- First gear after a small motor in a toy. It turns the drive through 90 degrees and slows it 2.4:1, then drives the next wheel.
- It runs free on a 2.0 mm steel pin. Datum: a point on the pin's axis; distances run outward along it.
- Motor pinion: acetal, 10 teeth, module 0.5, 20 degrees, no shift. Its axis crosses the pin's at 8.0 mm, and its teeth lie 5.2 to 9.4 mm from the pin's axis.
- Next wheel: acetal, 34 teeth, module 0.5, shift -0.4, 11.0 mm away, with its face from 7.0 to 9.2 mm.
- Another gear on the pin ends at 6.5 mm; a thrust pad stands at 11.95.
- Motor: 12,400 rpm unloaded, 2.4 mN m stalled. Greased for life.
- 60,000 a year.

A reduction of 2.4 from 10 teeth needs 24 on the crown. They stand on a disc outside the motor pinion and point inward, between 5.9 and 6.7 mm from the axis. Further out a face gear's teeth run to a point: at 6.7 mm their tips are only about 0.13 mm wide. The disc's face at 11.1 mm clears the pinion's tips by 0.15, and under load the mesh pushes it outward, away from them.

On the same body is a 10-tooth pinion for the next wheel. Its shift of +0.4 balances the wheel's -0.4, so 11.0 mm is the plain centre distance. It spans 6.9 to 10.3 mm, wider than the wheel, so end play hardly shortens the mesh.

Both mates are acetal, so this gear is PA6, as unlike plastics wear each other less. It is injection moulded with all teeth in one mould half, which keeps them concentric. The gate sits in a dimple in the back, where its stub can't touch the thrust pad.

The part in build123d (millimetres):

```python
"""Crown gear."""

import math
from collections import namedtuple
from functools import cache
from build123d import *

DRAFT = 0.6
LEAD = 0.3  # chamfer on what is pushed together
Teeth = namedtuple("Teeth", "module count shift")
MOTOR_PINION, CROWN = Teeth(0.5, 10, 0), Teeth(0.5, 24, 0)
FINE_PINION = Teeth(0.5, 10, 0.4)
PRESSURE_ANGLE, BACKLASH, PINION_TIP, WHEEL_TIP = 20, 0.2, 0.9, 1  # backlash and tips in modules
CROWN_FACE, CROWN_BACKLASH = (5.9, 6.7), 0.1  # radii between which its teeth stand; their play beyond the pinion's, in modules
GEAR_BORE = 2.1
GATE_DIMPLE, GATE_DEEP = 2, 0.5  # sinks a gate's stub under the gear's face
THRUST_PAD = 3.6
THIRD_LANES = (1.2, 3, 6.5)  # wheel, pinion
SECOND_LANES = (1.2, 7, 9.2)  # pinion, wheel
CROWN_LANES = (6.6, 6.9, 10.3, 11.1, 11.9)  # thrust collar, pinion, boss, disc
OUTPUT_LANES = (3.6, 6.3, 7.4, 12.6)  # wheel, the floor of its cross socket, hub
MOTOR_AT = (-25.4, 8)
Z = Vector(0, 0, 1)


def polar(length, angle):
    return length * math.cos(math.radians(angle)), length * math.sin(math.radians(angle))


def post(at, d, z0, z1):
    """A round boss or core pin that narrows from z0 toward z1."""
    with BuildPart() as cone:
        with BuildSketch(Plane.XY.offset(z0)):
            with Locations(at):
                Circle(d / 2)
        extrude(amount=z1 - z0, taper=DRAFT)
    return cone.part


def bore(at, d, mouth, floor, lead=LEAD):
    """A straight hole along z with a lead-in at its mouth."""
    with BuildPart() as hole:
        with BuildSketch(Plane.XZ):
            Polygon((0, mouth), (d / 2 + lead, mouth), (d / 2, mouth + math.copysign(LEAD, floor - mouth)), (d / 2, floor), (0, floor), align=None)
        revolve(axis=Axis.Z)
    return Pos(at) * hole.part


@cache
def gear_outline(teeth):
    """Involute teeth."""
    m, count, shift = teeth
    alpha = math.radians(PRESSURE_ANGLE)
    pitch = m * count / 2
    base, root, tip = pitch * math.cos(alpha), pitch - m * (1.25 - shift), pitch + m * (shift + (WHEEL_TIP if shift < 0 else PINION_TIP))

    def flank(r, side, centre):
        roll = math.acos(min(base / r, 1))
        half = (math.pi / 2 + 2 * shift * math.tan(alpha) - BACKLASH / 2) / count + math.tan(alpha) - alpha - math.tan(roll) + roll
        return polar(r, centre + side * math.degrees(half))

    start = max(base, root + 0.1 * m)
    radii = (start, (2 * start + tip) / 3, tip)
    with BuildSketch() as outline:
        with BuildLine():
            for k in range(count):
                centre, after = 360 * k / count, 360 * (k + 1) / count
                ThreePointArc(*[flank(r, -1, centre) for r in radii])
                Line(flank(tip, -1, centre), flank(tip, 1, centre))
                ThreePointArc(*[flank(r, 1, centre) for r in reversed(radii)])
                Polyline(flank(start, 1, centre), flank(root, 1, centre), flank(root, -1, after), flank(start, -1, after))
        make_face()
    return outline.sketch


def toothed(teeth, z0, z1):
    with BuildPart() as wheel:
        extrude(Pos(0, 0, z0) * gear_outline(teeth), z1 - z0, dir=Z)
    return wheel.part


GATES = {"crown": (3.2, 0, CROWN_LANES[-1]), "second": (5.5, 0, SECOND_LANES[-1]), "third": (5.5, 0, THIRD_LANES[0]), "output": (6, 0, OUTPUT_LANES[0])}  # on the wheels' backs, away from the thrust pads


def dimple(gear):
    with BuildPart() as sunk:
        with Locations(GATES[gear]):
            Cylinder(GATE_DIMPLE / 2, 2 * GATE_DEEP)
    return sunk.part


def crown_tooth(radius):
    """Section of a face gear's tooth at a radius: that of the rack which meshes with the motor's pinion at this pitch."""
    m, count, _ = MOTOR_PINION
    module, alpha = 2 * radius / CROWN.count, math.radians(PRESSURE_ANGLE)
    angle, rolling = math.acos(m * math.cos(alpha) / module), module * count / 2
    pinion = rolling * (math.pi / 2 / count + math.tan(alpha) - alpha - math.tan(angle) + angle)
    half = lambda z: (math.pi * module - CROWN_BACKLASH * m) / 2 - pinion - (MOTOR_AT[1] + rolling - z) * math.tan(angle)
    tip, root = MOTOR_AT[1] + m * (count / 2 - WHEEL_TIP), CROWN_LANES[3]
    return [(-half(tip), tip), (half(tip), tip), (half(root), root), (-half(root), root)]


collar, pinion, boss, disc, back = CROWN_LANES
with BuildPart() as cog:
    for radius in (CROWN_FACE[0], sum(CROWN_FACE) / 2, CROWN_FACE[1]):
        with BuildSketch(Plane.YZ.offset(radius)):
            Polygon(*crown_tooth(radius), align=None)
    loft()
with BuildPart() as piece:
    add([post((0, 0), THRUST_PAD, pinion, collar), toothed(FINE_PINION, pinion, boss), post((0, 0), 9.2, disc, boss), post((0, 0), 2 * CROWN_FACE[1] + 0.2, back, disc)])
    with PolarLocations(0, CROWN.count):
        add(cog.part)
    add([bore((0, 0), GEAR_BORE, collar, back, lead=0.15), dimple("crown")], mode=Mode.SUBTRACT)

result = piece.part
```
